What a walking humanoid robot of about 62 kg stands on: the layer between its metal foot plate and the floor. Datum: the ankle's centre; x to the side, y forward.

- Foot plate: flat underside 50 mm below the ankle, x ±43, y −67 to 157, with a hollow in each side at y 12 that brings it in to x ±39.
- A painted cover surrounds the plate, its lower edge level with the underside. Its outline is x ±46, y −70 to 160, corners of radius 18, with a hollow 4 deep and of radius 40 in each side at y 12. Nothing may stand out beyond it, and the cover must still lift off upward.
- Six M5 screw heads, 8.5 across, are sunk in the underside at (±11, 20), (±11, −20) and (±24, −50). A key must reach them.
- Between 4 and 8 mm thick.
- Twice the robot's weight, 1.2 kN, on one foot; hard, dry indoor floors, without slipping.
- 60 a year.

Grip on hard floors and a little give under each step call for rubber. A flat sheet is enough: 5 mm thick, cut by laser, with no mould to pay for at this number.

The sole follows the cover's outline, hollows included, so that it covers the paint's lower edge and uses all the width there is. The area is about 20,000 mm², so 1.2 kN spread evenly presses with only 0.06 MPa. It is bonded to the metal plate alone, and the cover still lifts off.

Six 10 mm holes let the M5 heads and their key through, so the ankle can be unscrewed without peeling the sole.

The part in build123d (millimetres):

```python
"""Sole."""

import math
from collections import namedtuple
from build123d import *

ANKLE_Z = 55  # ankle centre over the floor
ANKLE_LEVER = 50  # the rear two screws lie so far behind the ankle's centre
FOOT_ROWS = [(-50, -46, 46, -70, 160, 18), (-36, -46, 46, -70, 160, 18), (-31, -43, 43, -67, 153, 17), (-14, -33, 33, -60, 52, 10)]
FOOT_WAIST = (12, 40, 4)  # y, radius, depth
CROSS = (34, 14, 25)  # sizes of the ankle's joint piece above the plate; the last two place the other four screws
FOOT_PLATE_Z = (-50, -40)
X, Y, Z = Vector(1, 0, 0), Vector(0, 1, 0), Vector(0, 0, 1)
CUT = Mode.SUBTRACT
SIDES = (1, -1)


def at(origin, z_dir=Z, x_dir=None):
    return Plane(origin=origin, z_dir=z_dir, x_dir=x_dir).location


def outline(corners, radius=0):
    """A face through corners (x, y) or (x, y, radius), each rounded."""
    points, edges, ends = [Vector(c[0], c[1]) for c in corners], [], []
    for k, corner in enumerate(points):
        r = corners[k][2] if len(corners[k]) > 2 else radius
        back, on = (points[k - 1] - corner).normalized(), (points[(k + 1) % len(points)] - corner).normalized()
        half = math.acos(back.dot(on)) / 2
        ends.append((corner + back * (r / math.tan(half)), corner + (back + on).normalized() * (r / math.sin(half) - r), corner + on * (r / math.tan(half))))
    for k, (a, m, b) in enumerate(ends):
        if (b - a).length > 1e-6:
            edges.append(Edge.make_three_point_arc(a, m, b))
        if (ends[(k + 1) % len(ends)][0] - b).length > 1e-6:
            edges.append(Edge.make_line(b, ends[(k + 1) % len(ends)][0]))
    return Face(Wire(edges))


def oblong(x0, x1, y0, y1, radius=0):
    return outline([(x0, y0), (x1, y0), (x1, y1), (x0, y1)], radius)


def disc(x, y, radius):
    return Face(Wire.make_circle(radius, Plane((x, y, 0))))


def prism(face, axis, start, end):
    """A face drawn in (y, z), (x, z) or (x, y), run along the axis X, Y or Z."""
    plane = Plane.YZ if axis == X else Plane.XZ if axis == Y else Plane.XY
    return Solid.extrude(face.moved(Pos(axis * start) * plane.location), axis * (end - start))


def pad(face, axis, start, end, mode=Mode.ADD):
    """Extrudes a sketch, or several, into the piece that is being built."""
    add([prism(f, axis, start, end) for f in (face if isinstance(face, list) else [face])], mode=mode)


def holes(places, *steps):
    """The room of a stepped hole at each place; steps: its corners (diameter, z) from the mouth down."""
    section = outline([(0, steps[0][1]), *((d / 2, z) for d, z in steps), (0, steps[-1][1])])
    hole = Solid.revolve(section.moved(Plane.XZ.location), 360, Axis.Z)
    return [hole.moved(p) for p in places]


def drill(places, diameter, depth, above=0, mode=CUT):
    """A hole at each place, from 'above' over it to 'depth' under it."""
    add(holes(places, (diameter, above), (diameter, -depth)), mode=mode)


Screws = namedtuple("Screws", "kind size length grip places")


def caps(size, length, grip, places):
    return Screws("Cap screw", size, length, grip, places)


LUG_Y = (CROSS[1] + 1, CROSS[2])
FOOT_SCREWS = caps(5, 16, 5, [at((x * s, y, FOOT_PLATE_Z[1] - 5), -Z) for s in SIDES for x, y in ((11, sum(LUG_Y) / 2), (11, -sum(LUG_Y) / 2), (24, -ANKLE_LEVER))])


def foot_waist(inward=0):
    """The hollows between heel and forefoot."""
    y, radius, depth = FOOT_WAIST
    return [disc(s * (FOOT_ROWS[0][2] - depth + radius), y, radius + inward) for s in SIDES]


with BuildPart() as part:
    pad(oblong(*FOOT_ROWS[0][1:]) - foot_waist(), Z, -ANKLE_Z, FOOT_PLATE_Z[0])
    drill(FOOT_SCREWS.places, 10, 0, above=20)  # the ankle's screws come out through these

result = part.part
```
